This part closes the motor of a robot joint, carries the shaft's rear bearing and surrounds the brake. z = 0 is the end face of the motor barrel, positive to the rear; angles start at the housing's side port.

- Barrel: bore 85.05, outside about 93. Four M3 threads on radius 49.5 at 30, 120, 210 and 300°.
- Windings: radius 32.8 to 40.3, up to z = −2.5.
- Bearing: Ø42, −5 to 2. It must slide, with a 50 N wave spring in the 1 mm behind it.
- Brake star: radius 31.6, from z = 10. Circlip ears: radius 18.4, from 5.9.
- Brake-pin bush: Ø6 × 6, radius 34 at 90°, top at 4.5.
- Rear plate: seats at z = 20 with a spigot Ø85 × 1. The M3 screws pass through it. A Ø2.5 dowel at radius 49.5, 90°, stands 5 deep below it.
- A 2 mm set screw at z = 15.4 needs a key from outside, at 158°.

Stay inside radius 54. We make 7,500 a year.

The bearing must sit true to the motor bore, yet the rest is a plain cup. At 7,500 a year that suits die-cast A380, machined only where it fits something.

A spigot of Ø85.03 × 2.5 enters the barrel, and the Ø42.01 bearing seat is turned in the same chucking, so the two are concentric. The bearing has 0.01 mm of play and can slide. A lip 1.5 mm thick behind it backs the wave spring.

The floor is 4.5 mm thick. It clears the windings by 1.5 mm and holds the bush in a Ø5.98 press hole. The side wall is 3.5 to 5 mm thick and tapers inside and out for the die. Five outside lugs take the four screws and the dowel, and reach radius 53.

At the rear, a turned recess of Ø85.05 centres the plate. The dowel then fixes its angle, which lines it up with the brake pin. A Ø3 radial hole lets the key in.

The model, in build123d:

```python
"""Large motor cover. Here z = 0 is where the axes of housing and side port cross; the end face of the motor barrel is at z = 9."""

import math
from types import SimpleNamespace as Sizes
from build123d import *

SHOULDER_OFFSET = 135.85
WRIST_STEP = 94.65
MINI_FIT = Sizes(name="Mini-Fit", peg=3, pegs=[(10.05, 0)], amps=13)  # with Plus contacts
NANO_FIT = Sizes(name="Nano-Fit", peg=1.7, pegs=[(8.43, -1.25), (8.43, 1.25)], amps=6)
LARGE = Sizes(
    name="Large", r=58, out=68, port=SHOULDER_OFFSET - 68, blend=26, rim=36,
    lip=3.5, gap=4.3, nose=0.6,  # seam: rim of the output flange, gap for a spanner 3 thick over the washers, seat of the slide ring
    slide=1, band_r=56, band=1.4,  # slide ring, and the seam band as moulded: about 2 % under it
    screw=4, ring_r=51, ring_n=12, ring_start=0, keyholes=[a for a in range(0, 360, 30) if a % 180], keyhole=8.6, twist=8, pilot_r=45, dish=(31, 3),
    cap=((-0.6, 49, 15), (-2.3, 57.3, 8.4), (-5.4, 61.8, 5.2), (-10.5, 63.6, 4)),  # sections: radius beyond r, height, slope
    post_r=49.5, posts=(45, 135, 225, 315), standoff=12,
    gear_front=-62, gear_back=-28, gear_r=55, gear_ring=22, spline_r=42.5, out_r=38.5, out_n=16, flex_r=31.75, wave=10, rollers=(36, 7),  # size 25
    stator_r=42.5, stack=13, winding=5.5, air_r=31.5, rotor_bore=25.5,
    shaft_r=15, shoulder_r=16.5, shaft_bore=12, wave_bore=14, tube_r=10, tube_bore=9,
    bearing=(30, 42, 7), tube_bearing=(20, 27, 4), seal=(30, 40, 4), inner_seal=(28, 35, 4), circlip=(28.6, 1.5, 3.5),
    slip_r=19, slip_n=3, slip_strip=0.4, slip_height=1.8,  # nested wave springs of the brake
    arms=3, star=(18.5, 5, 3),  # brake star: radius of its ring, root of an arm, fillet
    cup_r=46.5, tie_r=49.5, ties=(30, 120, 210, 300), window=(24, 42), bridge_z=24, board_r=53, board_hole=8, grip=2.5,
    pin_r=34, pin_at=90, disc_r=27, reader_r=24, reader_at=140, magnet_r=17, leads_at=255, notch=10,
    land=(24, 21.5, 30), fet_pitch=6, port_socket=15, tube_socket=(37, 180), motor_socket=19.5, brake_socket=((-30, 34), 0),
    bus=MINI_FIT, wrist_socket=(26, 120), motor_wire=(18, 11.7), lead_lengths=(54, 40),  # AWG and amps; motor and brake
    rated=105, peak=150,  # 1.4 and 2 N m of the motor through a gear of 75 %
)
SMALL = Sizes(
    name="Small", r=37.5, out=47.5, port=WRIST_STEP - 47.5, blend=17, rim=24,
    lip=2.5, gap=4.3, nose=0.6,
    slide=0.8, band_r=36, band=1.2,
    screw=3, ring_r=32, ring_n=8, ring_start=22.5, keyholes=[22.5 + a for a in range(0, 360, 45)], keyhole=6.8, twist=11, pilot_r=27, dish=(17, 1.5),
    cap=((-0.5, 39, 11), (-2, 48, 3), (-4.7, 53.3, 0.6), (-9.5, 55, 0)),
    post_r=29, posts=(60, 180, 300), standoff=10,
    gear_front=-43.5, gear_back=-20, gear_r=35, gear_ring=15, spline_r=25, out_r=22, out_n=8, flex_r=17.8, wave=6.5, rollers=(28, 5),  # size 14
    stator_r=25, stack=8, winding=4, air_r=17.5, rotor_bore=13,
    shaft_r=8.5, shoulder_r=9.75, shaft_bore=6.5, wave_bore=8, tube_r=6, tube_bore=5,
    bearing=(17, 26, 5), tube_bearing=(12, 18, 4), seal=(17, 25, 3), inner_seal=(16, 22, 3), circlip=(16.2, 1, 2.3),
    slip_r=11.5, slip_n=2, slip_strip=0.2, slip_height=1, arms=4, star=(11.5, 3.2, 2),
    cup_r=28.3, tie_r=29.7, ties=(45, 135, 225, 315), window=(16, 32), bridge_z=16, board_r=33, board_hole=5.5, grip=2.2,
    pin_r=20, pin_at=105, disc_r=15.8, reader_r=14.5, reader_at=50, magnet_r=11.5, leads_at=255, notch=6,
    land=(16.2, 12.8, 17), fet_pitch=4, port_socket=9.7, tube_socket=(24.5, 150), motor_socket=12.3, brake_socket=((19.5, 16.5), 180),
    bus=NANO_FIT, wrist_socket=None, motor_wire=(24, 2), lead_lengths=(51, 32),
    rated=11, peak=28,  # the limits of the gear
)
WALL = 3.2
STOCK = 0.6
BOND = 0.025
RETAINED = 0.012
CENTRED = 0.008
FLOATING = 0.005
CLEAR = {2.5: 2.9, 3: 3.4, 4: 4.5, 6: 6.6}  # clearance holes
WELL_FLOOR = 2
RING_LAND = 0.6
SPIGOT = 2.5
PRELOAD_GAP = 1
PIN_BUSH = (6, 6)
COVER_DOWEL = (2.5, 8)
REAMED_UNDER = 0.02
KEY_AT = 158
KEY_HOLE = 3
DISC_SCREW = 2.1
BOARD = 1.6
PAD = 1
for size in (LARGE, SMALL):  # heights through the module
    size.end = size.lip + size.gap - size.out
    size.nose_r = size.gear_r + 1
    size.mark_r = size.nose_r - 2
    size.seam = RING_LAND + size.gap + size.nose - 0.2
    size.seat_r, size.tube_seat_r = size.bearing[1] / 2 + RETAINED, size.tube_bearing[1] / 2 + RETAINED
    size.rear_seat_r, size.spigot_r = size.bearing[1] / 2 + FLOATING, size.stator_r + BOND - CENTRED
    size.gear_thread = 3 * size.screw - 2.5
    size.web = size.gear_back + size.seal[2] + 1
    size.rotor_z = size.web + size.bearing[2] + 2
    size.stack_z = size.rotor_z + 2
    size.rear_z = size.stack_z + size.stack + 3
    size.rear_top = size.rear_z + size.bearing[2]
    size.deck = size.rear_top + 1.5
    size.barrel_top = size.deck - 3.5
    size.star_z = size.deck + 6.5
    size.disc_top = size.deck + 14
    size.plate_z = size.deck + 16.5
    size.plate_top = size.plate_z + 3
    size.tube_end = size.deck + 24
    size.board_z = size.deck + 26.5
    size.land_top = size.board_z - 0.8 * PAD
    size.well_z = size.board_z + BOARD + size.standoff + WELL_FLOOR
    size.channel_r = (size.cup_r + size.r - WALL) / 2


def tan(angle):
    return math.tan(math.radians(angle))


def polar(r, angle, *z):
    return (r * math.cos(math.radians(angle)), r * math.sin(math.radians(angle)), *z)


def around(r, angles, *z):
    return [polar(r, a, *z) for a in angles]


def chamfered(corners):
    """Points (r, z) of an outline whose corners may carry a chamfer as a third number."""
    points = []
    for before, corner, after in zip(corners[-1:] + corners[:-1], corners, corners[1:] + corners[:1]):
        if len(corner) == 2:
            points.append(corner)
            continue
        for other in (before, after):
            share = corner[2] / math.dist(corner[:2], other[:2])
            points.append(tuple(c + (o - c) * share for c, o in zip(corner[:2], other[:2])))
    return points


def half_section(corners):
    with BuildSketch(Plane.XZ) as section:
        Polygon(*chamfered(corners), align=None)
    return section.sketch


def cast_section(corners):
    """A half section whose corners may carry a radius as a third number."""
    with BuildSketch(Plane.XZ) as section:
        Polygon(*(corner[:2] for corner in corners), align=None)
        for r, z, radius in (corner for corner in corners if len(corner) == 3):
            fillet(section.vertices().sort_by_distance((r, z, 0))[0], radius)
    return section.sketch


def ring_section(inner, outer, low, high, edge=0):
    extra = (edge,) if edge else ()
    return half_section([(inner, low, *extra), (outer, low, *extra), (outer, high, *extra), (inner, high, *extra)])


def rib(inner, outer, width, low, high, draft):
    """A round-ended rib along +x, standing on low and as wide as given at its top."""
    with BuildPart() as web:
        with BuildSketch(Plane.XY.offset(low)):
            with Locations(((inner + outer) / 2, 0)):
                SlotCenterToCenter(outer - inner, width + 2 * (high - low) * tan(draft))
        extrude(amount=high - low, taper=draft)
    return web.part


def motor_cover_casting(j):
    """A cup that carries the rear bearing and shuts in brake and code disc."""
    low, floor, top, nose = j.barrel_top - STOCK, j.barrel_top - 1, j.plate_z + STOCK, j.barrel_top - SPIGOT
    bearing_r, lean, seat_top = j.bearing[1] / 2, (j.plate_z - j.deck) * tan(2.4), j.rear_top + PRELOAD_GAP
    with BuildPart() as cup:
        revolve(cast_section([
            (bearing_r - 0.3, j.rear_z), (bearing_r + 3, j.rear_z), (bearing_r + 3.3, floor, 0.6),
            (j.stator_r - 1.7, floor), (j.stator_r - 1.5, nose), (j.stator_r + 0.35, nose), (j.stator_r + 0.5, low), (j.cup_r, low),
            (j.cup_r - 0.5, top), (j.stator_r - 0.3, top), (j.stator_r - 0.3 - lean, j.deck, 0.8),
            (bearing_r + 3.1, j.deck), (bearing_r + 3, j.deck + PRELOAD_GAP), (bearing_r - 2.3, j.deck + PRELOAD_GAP),
            (bearing_r - 2.5, seat_top - STOCK), (bearing_r - 0.8, seat_top - STOCK),
        ]), Axis.Z)
        for angle in (*j.ties, j.pin_at):
            add(rib(j.stator_r + 3.4, j.tie_r, 5.8, low, top, 1.5), rotation=(0, 0, angle))
    return cup.part


def dowel_depth(j):
    return COVER_DOWEL[1] - (j.plate_top - j.plate_z)


L = LARGE
j = L

bearing_r, seat_top = j.rear_seat_r, j.rear_top + PRELOAD_GAP
with BuildPart() as cover:
    add(motor_cover_casting(j))
    revolve(half_section([(0, j.rear_z - 1), (bearing_r + 1.3, j.rear_z - 1), (bearing_r, j.rear_z + 0.3),
        (bearing_r, seat_top), (0, seat_top)]), Axis.Z, mode=Mode.SUBTRACT)
    revolve(ring_section(j.spigot_r, j.r, j.rear_z, j.barrel_top), Axis.Z, mode=Mode.SUBTRACT)
    revolve(half_section([(0, j.plate_z - 1.5), (j.stator_r + BOND, j.plate_z - 1.5), (j.stator_r + BOND, j.plate_z, 0.3),
        (j.r, j.plate_z), (j.r, j.plate_z + 2), (0, j.plate_z + 2)]), Axis.Z, mode=Mode.SUBTRACT)
    with Locations(*around(j.tie_r, j.ties)):
        Hole(CLEAR[3] / 2)
    with Locations(polar(j.pin_r, j.pin_at, j.deck)):
        Hole((PIN_BUSH[0] - REAMED_UNDER) / 2, 5)
    with Locations(polar(j.tie_r, j.pin_at, j.plate_z)):  # the dowel lines the solenoid up with the bush
        Hole((COVER_DOWEL[0] - REAMED_UNDER) / 2, dowel_depth(j))
    with Locations(Plane(polar(j.cup_r, KEY_AT, j.disc_top - DISC_SCREW), z_dir=polar(1, KEY_AT, 0))):
        Hole(KEY_HOLE / 2, 6)

result = cover.part
```
